Inside a boring spindle that turns at up to 3,500 rpm, this rod pulls the tool gripper back with 25 kN from a disc-spring stack, and moves 10 mm forward to let the tool go, with about 18 kN left to push out one that sticks. Measured from the spindle's face, the gripper has an M20 thread from 148 to 170 mm, a 32 mm bore follows to 4,385 mm, then a 64 mm chamber to 4,785 mm with the springs, whose bore is 31 mm and whose rear end rests at 4,763 mm on a nut 52 mm long. These places hold with no tool in and the rod at its rear stop; a clamped tool's pull stud ends at 135.8 mm. Coolant at 30 bar or air enters behind the nut through a rotary seal that ends at 4,848 mm and fits a 16 mm shaft, and leaves in front through an 11 mm sealing tube set 30 mm deep; coolant mustn't reach the springs, and 12 rods are needed a year.

A rod 4,740 mm long that pulls, pushes and carries coolant is best turned from thick-walled tube, because the 8 mm bore is then already there. 42CrMo4 suits the front end, where the 11 mm seat of the sealing tube leaves the M20 thread 245 - 95 = 150 mm2, and the undercut behind it 211 - 95 = 116 mm2. There 25 kN gives 215 N/mm2, which the steel, quenched and tempered, bears easily.

The body is 30 mm thick, to pass the springs. Pushing is harder on it than pulling: free over the 4.1 m between its end guides it would buckle at 5 kN. So nine lands of 31.88 mm guide it in the 32 mm bore, 511 mm apart. They also keep it central at speed.

The first land has a groove for an O-ring, which keeps coolant from running back to the springs. At the rear an M27 x 1.5 thread, 52 mm long with its undercut, takes the nut. Behind it the rod goes on as a 16 mm tube, through the rotary seal, and ends after 70 mm in a hexagon. A 15 mm nose in front pushes the tool out, with 18 kN / 82 mm2 = 220 N/mm2.

Both threads end at the 30 mm body in an undercut, the M20 in one 16.4 mm in diameter and 5 mm wide, the M27 in one of 24.7 mm and 4 mm. No tool can finish a thread square up to a shoulder: it would run out over about two pitches, and gripper and nut would stop some 5 and 3 mm short. The M20 keeps 13.5 mm of full thread, which 25 kN shears with about 45 N/mm2.

While the nut loads the springs it turns the rod with about 50 N m, and a round end would give nothing to hold it by. So the last 12 mm of the rear tube are a hexagon, 13 mm across, for a ring spanner; 50 N m twists it with 135 N/mm2. Two flats on the full 16 mm would do for a spanner, but the rotary seal has to slide over them, and their edges could cut it. The hexagon's corners lie on 14.8 mm, clear of the seal, and a cone leads it from there up to 16 mm.

The model, in build123d:

```python
"""Drawbar. z = 0 lies 85 mm behind the spindle's face, and z points to the rear."""

import math
from build123d import *

X, Y, Z = Vector(1, 0, 0), Vector(0, 1, 0), Vector(0, 0, 1)
ADD = Mode.ADD
CUT = Mode.SUBTRACT
HERE = Location()


def frame(origin, z_dir, x_dir=None):
    """The place whose z axis is z_dir."""
    return Plane(origin, x_dir or (Y if abs(z_dir.X) > 0.9 else X), z_dir).location


def spread(first, last, count):
    return [first + (last - first) * k / (count - 1) for k in range(count)]


def circle(diameter, count, z=0, start=0):
    turns = [math.radians(start + 360 * k / count) for k in range(count)]
    return [(diameter / 2 * math.cos(a), diameter / 2 * math.sin(a), z) for a in turns]


def about(middle, size):
    return middle - size / 2, middle + size / 2


W_STROKE = 1000
BUFFER_H = 50
LANTERN_FOOT_T = 25
SCREW_WALL = 40
LUG_L = 130
NUT_HOME = LANTERN_FOOT_T + SCREW_WALL + BUFFER_H  # the nut's seat at the motor's end of the stroke
W_SCREW_L = NUT_HOME + W_STROKE + LUG_L + BUFFER_H  # thread of the ball screw that moves the boring spindle
RAM_END = 3100
O_RING = (27, 3)
BAR_OUT = 85
SOCKET_L = 170
COVER_END = RAM_END + 390
W_SHOULDER = COVER_END + SCREW_WALL + W_SCREW_L
THRUST_HOUSING_Z = (W_SHOULDER - NUT_HOME - LUG_L, W_SHOULDER - NUT_HOME)
BAR_SHOULDER = THRUST_HOUSING_Z[0] + 30
BAR_END = BAR_SHOULDER + 90
BAR_BORE = 32
DRAWBAR_D = 30
DRAWBAR_BORE = 8
DRAWBAR_TIP = 20
SPRING_L = 378
SPRING_SEAT = BAR_END - 400
EJECTOR = (15, 5)  # a tool keeps the drawbar 2.6 off its rear stop; at full stroke this nose pushes it 0.7 out of the taper
DRAWBAR_THREAD = (27, 1.5)
TIP_UNDERCUT, NUT_UNDERCUT, UNDERCUT_R = (16.4, 5), (24.7, 4), 0.8  # diameter and width, where each thread meets the body, and inside corners
DRAWBAR_NUT_Z = (SPRING_SEAT + SPRING_L, BAR_END + 30)
UNION_TUBE_D, UNION_TUBE_L = 16, 70  # takes coolant and air from the rotary seal
HEXAGON = (13, 12, 14.8)  # holds the rod while the nut is tightened: across flats, length, and over its corners, which pass the seal
DRAWBAR_LANDS, LAND_D, LAND_L = spread(SOCKET_L - BAR_OUT + 50, SPRING_SEAT - 80, 9), BAR_BORE - 0.12, 30  # guide it in the bore
DRAWBAR_GROOVE = 4.2  # in the first land: its O-ring keeps the coolant from the springs
COOLANT_TUBE = (11, 30, 9)  # its seat in the drawbar, and how far it stands out: a clamped tool's stud pushes it in by 2.4


def rods(d, starts, way, length, mode=ADD):
    """A cylinder from each start."""
    with Locations(*[frame(start, way) for start in starts]):
        Cylinder(d / 2, length, align=(Align.CENTER, Align.CENTER, Align.MIN), mode=mode)


def outline(corners):
    """A face from corners (u, v) or (u, v, radius)."""
    points, edges, ends = [Vector(c[0], c[1]) for c in corners], [], []
    for k, (point, corner) in enumerate(zip(points, corners)):
        radius = corner[2] if len(corner) > 2 else 0
        back, on = (points[k - 1] - point).normalized(), (points[(k + 1) % len(points)] - point).normalized()
        half = math.radians(back.get_angle(on)) / 2
        reach = radius / math.tan(half)
        ends.append((point + back * reach, point + on * reach))
        if radius:
            edges.append(Edge.make_three_point_arc(ends[-1][0], point + (back + on).normalized() * (radius / math.sin(half) - radius), ends[-1][1]))
    edges += [Edge.make_line(ends[k - 1][1], ends[k][0]) for k in range(len(ends)) if (ends[k - 1][1] - ends[k][0]).length > 1e-6]
    return Face(Wire(edges))


def rounded(u, v, radius):
    """Corners of a rectangle between the limits u and v."""
    return [(u[0], v[0], radius), (u[1], v[0], radius), (u[1], v[1], radius), (u[0], v[1], radius)]


def turned(profile, mode=ADD, at=HERE):
    """A profile of (radius, z) revolved about the z axis of a place."""
    revolve(at * (Plane.XZ * outline(profile)), at.z_axis, mode=mode)


def grooved(profile, *grooves):
    turned(profile)
    for groove in grooves:
        turned(groove, CUT)


def drawbar_profile():
    r, tip, shoulder, (nut, end) = DRAWBAR_D / 2, DRAWBAR_TIP / 2, SOCKET_L - BAR_OUT, DRAWBAR_NUT_Z
    start, half = shoulder - DRAWBAR_TIP, LAND_L / 2
    front = [(TIP_UNDERCUT[0] / 2, z, UNDERCUT_R) for z in (shoulder - TIP_UNDERCUT[1], shoulder)]
    back = [(NUT_UNDERCUT[0] / 2, z, UNDERCUT_R) for z in (nut, nut + NUT_UNDERCUT[1])]
    corner, rear = HEXAGON[2] / 2, end + UNION_TUBE_L
    flats = rear - HEXAGON[1]
    lands = [corner for z in DRAWBAR_LANDS for corner in ((r, z - half - 3), (LAND_D / 2, z - half), (LAND_D / 2, z + half), (r, z + half + 3))]
    return [(EJECTOR[0] / 2, start - EJECTOR[1]), (EJECTOR[0] / 2, start - 1), (tip, start + 1.5), (tip, front[0][1]), *front, (r, shoulder), *lands, (r, nut), *back, (DRAWBAR_THREAD[0] / 2, back[1][1]), (DRAWBAR_THREAD[0] / 2, end),
            (UNION_TUBE_D / 2, end), (UNION_TUBE_D / 2, flats - 3), (corner, flats - 1), (corner, rear - 0.5), (corner - 0.5, rear)]


def drawbar_groove():
    return rounded((O_RING[0] / 2, BAR_BORE / 2 + 1), about(DRAWBAR_LANDS[0], DRAWBAR_GROOVE), 0)


outside = drawbar_profile()
with BuildPart() as drawbar:
    grooved([(DRAWBAR_BORE / 2, outside[0][1]), *outside, (DRAWBAR_BORE / 2, outside[-1][1])], drawbar_groove())
    rods(COOLANT_TUBE[0], [(0, 0, outside[0][1])], Z, COOLANT_TUBE[1], CUT)
    hexagon = outline(circle(HEXAGON[0] / math.cos(math.pi / 6), 6)).outer_wire()
    extrude(Pos(0, 0, outside[-1][1] - HEXAGON[1]) * Face(Wire.make_circle(UNION_TUBE_D / 2 + 1), [hexagon]), HEXAGON[1], dir=Z, mode=CUT)

result = drawbar.part
```
